This sleeve grips a 16 h8 tool shank in an ER32 chuck and carries coolant to the tool. Distances are from its front face, on its axis.

- Length 40 mm; no more than 33 mm across.
- Chuck socket: 8° a side, 32 mm across at 12.7 mm.
- Nut seat: 30° a side, 26.8 mm across at the face, to 5.5 mm.
- Nut lip or colour band: groove from 5.5 to 9.1 mm, root 29.2 mm.
- Closes parallel by 0.04 mm under 12.5 to 17 kN of thrust.
- Any gap that runs out through the face, other than a jet, is stopped by a radial rubber plug, 2.5 mm in diameter as fitted, centred at 2.5 mm.
- Coolant at 60 bar enters at the tail. The chuck's nut must hold this pressure too. Jets aim the coolant at the tool and pass at most 35 L/min at 50 bar.
- Both cones run true to the bore within 6 µm.
- Balanced for 20,000 rpm; wet with oil or water-based coolant.
- 10,000 a year.

The sleeve must close evenly over its whole length, so it has four slots from each end, 45° apart. Each narrows only about 0.03 mm at its open end and 0.016 mm halfway along. Slots from one end would leave the other a rigid ring.

Spring steel at 44 to 48 HRC lets the webs flex and return. The body is turned and drilled soft, then hardened and ground as a solid ring. It is slit only after that, so the fingers can't splay in the furnace. Nickel plating resists the coolant.

Plug holes of 2.5 mm cross the four slots that open at the face. The other four slots stop in steel and feed 1.5 mm jets, which lean 8° toward the tool. All eight slots are open at the groove, so there the nut must hold the coolant in. Together the jets pass about 28 L/min at 50 bar. The 0.8 mm slot gives each jet 3.3 mm² at the tail, against 1.8 mm² in the jet.

A 0.3 mm round on the nose crest and a 0.5 mm chamfer on the taper keep the body to 32.9 mm across. Slots, holes and jets all repeat every 90°, for balance.

CAD program (FreeCAD, mm):

```python
"""Collet body."""

import FreeCAD as App
import Part
from FreeCAD import Vector
from math import radians, sin, tan

LENGTH = 40
GAUGE_D, GAUGE_AT, TAPER_ANGLE = 32, 12.7, 8  # fits the ER32 chuck's socket, ISO 15488
FACE_D, NOSE_LENGTH, NOSE_ANGLE = 26.8, 5.5, 30  # fits the ER32 nut's seat, ISO 15488
GROOVE_D, GROOVE_WIDTH = 29.2, 3.6  # takes the colour band or, with the band off, the ER32 nut's lip, ISO 15488
GROOVE_END = NOSE_LENGTH + GROOVE_WIDTH
BORE_D = 16  # takes a 16 h8 tool shank
NOSE_ROUND, TAIL_ROUND = 0.3, 0.4
TAPER_CHAMFER, BORE_CHAMFER = 0.5, 0.3
JAWS = 4
JAW_MIDDLE = 180 / JAWS
SLOT_WIDTH = 0.8
SLOT_LEAN = 10  # of the slots' round ends
NOSE_WEB, TAIL_WEB = 1.8, 3.2  # steel left beyond the slots, at the bore
JET_D, JET_MOUTH_D, JET_CIRCLE = 1.5, 2.2, 23.2
JET_LEAN, JET_DEPTH = 8, 3.5  # toward the tool
PLUG_HOLE_D, PLUG_AT = 2.5, 2.5

ORIGIN, X_AXIS, Y_AXIS, Z_AXIS = Vector(0, 0, 0), Vector(1, 0, 0), Vector(0, 1, 0), Vector(0, 0, 1)


def nose_r(depth):
    """Radius of the nose cone at a depth behind the face."""
    return FACE_D / 2 + depth * tan(radians(NOSE_ANGLE))


def taper_r(depth):
    """Radius of the main taper at a depth behind the face."""
    return GAUGE_D / 2 - (depth - GAUGE_AT) * tan(radians(TAPER_ANGLE))


FRONT_SLOT_END = App.Placement(Vector(BORE_D / 2, 0, TAIL_WEB + SLOT_WIDTH / 2 - LENGTH),
                               App.Rotation(Y_AXIS, 90 - SLOT_LEAN) * App.Rotation(Z_AXIS, 180))
REAR_SLOT_END = App.Placement(Vector(BORE_D / 2, 0, -NOSE_WEB - SLOT_WIDTH / 2),
                              App.Rotation(Y_AXIS, 90 + SLOT_LEAN))
JET_MOUTH = App.Placement(Vector(JET_CIRCLE / 2, 0, 0), App.Rotation(Y_AXIS, -JET_LEAN))


def slot_from(end):
    """One slot through the wall, from its round end to the open."""
    r = SLOT_WIDTH / 2
    inner = -BORE_D / 4  # starts inside the bore, short of the far wall
    sides = Part.makePolygon([Vector(0, r, inner), Vector(LENGTH, r, inner),
                              Vector(LENGTH, -r, inner), Vector(0, -r, inner)])
    round_end = Part.Arc(Vector(0, -r, inner), Vector(-r, 0, inner), Vector(0, r, inner)).toShape()
    slot = Part.Face(Part.Wire([sides, round_end])).extrude(Vector(0, 0, GAUGE_D / 2 - inner))
    return slot.transformed(end.toMatrix())


def along(corner, toward, distance):
    """Point at a distance from a corner toward another point."""
    return corner + (toward - corner).normalize() * distance


def rounded(before, corner, after, radius):
    """Arc that rounds a corner of the section."""
    half_angle = (before - corner).getAngle(after - corner) / 2
    start = along(corner, before, radius / tan(half_angle))
    end = along(corner, after, radius / tan(half_angle))
    middle = along(corner, (start + end) * 0.5, radius / sin(half_angle) - radius)
    return Part.Arc(start, middle, end).toShape()


front_slot, rear_slot = slot_from(FRONT_SLOT_END), slot_from(REAR_SLOT_END)
face_edge = Vector(FACE_D / 2, 0, 0)
nose_edge = Vector(nose_r(NOSE_LENGTH), 0, -NOSE_LENGTH)
groove_front = Vector(GROOVE_D / 2, 0, -NOSE_LENGTH)
groove_back = Vector(GROOVE_D / 2, 0, -GROOVE_END)
taper_edge = Vector(taper_r(GROOVE_END), 0, -GROOVE_END)
tail_edge = Vector(taper_r(LENGTH), 0, -LENGTH)

nose_round = rounded(groove_front, nose_edge, face_edge, NOSE_ROUND)
tail_round = rounded(Vector(BORE_D / 2, 0, -LENGTH), tail_edge, taper_edge, TAIL_ROUND)
bore_side = Part.makePolygon([
    nose_round.Vertexes[-1].Point,
    face_edge,
    Vector(BORE_D / 2 + BORE_CHAMFER, 0, 0),
    Vector(BORE_D / 2, 0, -BORE_CHAMFER),
    Vector(BORE_D / 2, 0, BORE_CHAMFER - LENGTH),
    Vector(BORE_D / 2 + BORE_CHAMFER, 0, -LENGTH),
    tail_round.Vertexes[0].Point,
])
taper_side = Part.makePolygon([
    tail_round.Vertexes[-1].Point,
    along(taper_edge, tail_edge, TAPER_CHAMFER),
    along(taper_edge, groove_back, TAPER_CHAMFER),
    groove_back,
    groove_front,
    nose_round.Vertexes[0].Point,
])
section = Part.Face(Part.Wire([bore_side, tail_round, taper_side, nose_round]))
body = section.revolve(ORIGIN, Z_AXIS, 360)

plug_hole = Part.makeCylinder(PLUG_HOLE_D / 2, BORE_D, Vector(0, 0, -PLUG_AT), X_AXIS)

# countersunk at 90 degrees, and open above the mouth
jet_section = Part.makePolygon([
    Vector(0, 0, -JET_DEPTH),
    Vector(JET_D / 2, 0, -JET_DEPTH),
    Vector(JET_D / 2, 0, (JET_D - JET_MOUTH_D) / 2),
    Vector(JET_MOUTH_D / 2, 0, 0),
    Vector(JET_MOUTH_D / 2, 0, JET_DEPTH),
    Vector(0, 0, JET_DEPTH),
    Vector(0, 0, -JET_DEPTH),
])
jet = Part.Face(jet_section).revolve(ORIGIN, Z_AXIS, 360).transformed(JET_MOUTH.toMatrix())

for i in range(JAWS):
    angle = i * 360 / JAWS
    for tool in (front_slot, plug_hole):
        body = body.cut(tool.rotated(ORIGIN, Z_AXIS, angle))
    for tool in (rear_slot, jet):
        body = body.cut(tool.rotated(ORIGIN, Z_AXIS, angle + JAW_MIDDLE))

result = body.removeSplitter()
Part.show(result)
```
